This is the fixed base of the robot's arm, with the first joint's drive inside. Heights are from the deck's top; angles about the vertical axis.

- Deck: six M5 threads every 60° from 30°, and 5 mm dowels, 6 mm high, at 0° and 180°, all on a 119 mm circle.
- Roof skin: 3 mm thick on the deck, with a 136.8 mm hole; a 3 mm O-ring seals the gap.
- Output bearing: 80 × 13 mm, top at 153, under a ring with twelve M4 screws on an 88 mm circle.
- Drive: enters from below. Its gear is 87 mm across; its 98.6 mm plate stops at 96.5, on twelve M3 screws every 30° from 15° on a 93 mm circle. Above the stop, an 87.98 mm spigot, 3 mm high, centres the plate in this part. Three M3 tips, the ends of the drive's cap posts, at 60°, 180° and 300° on a 92 mm circle end level with the plate's stop face and need 2 mm of free depth.
- Cable gland: M16 at 0°, height 40; its plate has M3 screws at ±11 across, ±15 up.

Peak moment 157 N m, outdoors, 60 a year.

Bearing seat, gear room and drive stop must share one axis, so the part is turned and bored from 6061 bar, then drilled, milled and anodised.

From the top it has the 80 mm bearing seat, an 88 mm gear room and a 99 mm motor room open below. The step between the rooms is the drive's stop and takes its M3 threads; three milled pockets, 5 mm wide and 2 mm deep, clear the tips. Drilled 3.4 mm holes would leave only 0.3 mm of wall to the gear room, and drilling can bulge it against the drive's spigot, which has 0.02 mm of play. So the cutter runs on into the room, and leaves no thin edge. The barrel is 107 mm outside, which leaves 4 mm of wall round the motor and for the gland plate's threads. At 157 N m that wall sees about 5 MPa.

The 132 mm foot squeezes the O-ring from 3 to 2.4 mm. Its first 10 mm are cylindrical for that seal. Counterbores sink the M5 heads to 8 mm above the deck; each screw sees 2 × 157 / (6 × 0.0595) = 880 N.

One dowel enters a 5.02 mm hole, the other a 7 mm slot that points at it, so spacing errors cannot jam the foot.

CAD program (CadQuery, mm):

```python
"""Pedestal. z = 0 is the first joint's seam, 160 mm above the deck's top; the joint's front is up."""

import cadquery as cq

SKIN = 3
DECK = 383  # the roof's outer face; the deck's top lies one SKIN lower
J1_Z = 540
PEDESTAL_D, FOOT_D, FOOT_H, FOOT_PCD, PORT_Z, GLAND = 107, 132, 18, 119, -120, 16
FOOT_PIN_HOLE, FOOT_PIN_DEPTH, FOOT_SLOT_L = 5.02, 7, 7  # one dowel stands in a hole, the other in a slot that points at it
PORT_SCREWS = [(y, z) for y in (-11, 11) for z in (-15, 15)]
WALL = 2.5
RING_SCREWS = 12
CLEAR = {2.5: 2.9, 3: 3.4, 4: 4.5, 5: 5.5, 6: 6.6}  # ISO 273 medium

# the large arm joint
OD = 104
RACE, RACE_W = 80, 13  # crossed roller bearing: outside, width
RING_T, RING_SCREW = 7, 4  # bearing ring: thickness, screw
SPLINE_W = 10
CUP_L = 32
ROOM = 88  # the housing's bore round the gear
SCREWS = 12  # in each ring that carries the torque by friction
BORE = OD - 2 * WALL
PCD = OD - 12  # cap posts
CASE_PCD = OD - 11
RING_PCD = RACE + 8
POST_ANGLE = 60

Z_RING = -RING_T
Z_BEARING = Z_RING - RACE_W
Z_SPLINE = Z_BEARING - SPLINE_W
Z_CUP = Z_SPLINE - CUP_L
Z_STEP = Z_CUP - 1.5
FOOT_Z = DECK - SKIN - J1_Z
FOOT_TOP = FOOT_Z + FOOT_H


def level(z):
    """A plane across z that looks up."""
    return cq.Workplane("XY", origin=(0, 0, z))


def turned(profile):
    """Revolves (diameter, z) points."""
    points = [(d / 2, z) for d, z in profile]
    return cq.Workplane("XZ").polyline(points).close().revolve(360, (0, 0, 0), (0, 1, 0))


body = turned([
    (0, FOOT_Z),
    (FOOT_D - 1, FOOT_Z),
    (FOOT_D, FOOT_Z + 0.5),
    (FOOT_D, FOOT_TOP - 8),
    (PEDESTAL_D + 6, FOOT_TOP),
    (PEDESTAL_D, FOOT_TOP),
    (PEDESTAL_D, Z_RING - 1),
    (PEDESTAL_D - 2, Z_RING),
    (0, Z_RING),
])

# Bearing seat from the front; gear room and motor room from the rear.
joint_bores = turned([
    (0, Z_RING),
    (RACE + 1, Z_RING),
    (RACE, Z_RING - 0.5),
    (RACE, Z_BEARING),
    (RACE - 8, Z_BEARING),
    (RACE - 8, Z_BEARING - 3),
    (ROOM, Z_BEARING - 3),
    (ROOM, Z_STEP),
    (BORE, Z_STEP),
    (BORE, FOOT_Z + 0.5),
    (BORE + 1, FOOT_Z),
    (0, FOOT_Z),
])

pedestal = body.cut(joint_bores)

# screws of the bearing ring and of the motor's case
pedestal = (
    pedestal.copyWorkplane(level(Z_RING))
    .polarArray(RING_PCD / 2, 180 / RING_SCREWS, 360, RING_SCREWS)
    .hole(RING_SCREW, 10)
)
pedestal = (
    pedestal.copyWorkplane(level(Z_STEP))
    .polarArray(CASE_PCD / 2, 180 / SCREWS, 360, SCREWS)
    .circle(3 / 2)
    .cutBlind(9)
)

# milled room for the tips of the cap posts; the cutter runs on into the gear room
pedestal = (
    pedestal.copyWorkplane(level(Z_STEP))
    .polarArray(PCD / 2 - 2, POST_ANGLE, 360, 3)
    .slot2D(4 + 5, 5)
    .cutBlind(2)
)

# foot: screws from above, dowels from below
pedestal = (
    pedestal.copyWorkplane(level(FOOT_TOP))
    .polarArray(FOOT_PCD / 2, 30, 360, 6)
    .cboreHole(CLEAR[5], 11, FOOT_H - 8, FOOT_H)
)
pedestal = (
    pedestal.copyWorkplane(level(FOOT_Z))
    .pushPoints([(FOOT_PCD / 2, 0)])
    .circle(FOOT_PIN_HOLE / 2)
    .cutBlind(FOOT_PIN_DEPTH)
)
pedestal = (
    pedestal.copyWorkplane(level(FOOT_Z))
    .pushPoints([(-FOOT_PCD / 2, 0)])
    .slot2D(FOOT_SLOT_L, FOOT_PIN_HOLE)
    .cutBlind(FOOT_PIN_DEPTH)
)

# cable port
PORT = cq.Workplane("YZ", origin=(PEDESTAL_D / 2, 0, PORT_Z))
pedestal = pedestal.copyWorkplane(PORT).pushPoints([(0, 0)]).hole(GLAND, 8)
pedestal = pedestal.copyWorkplane(PORT).pushPoints(PORT_SCREWS).hole(3, 8)

result = pedestal
```
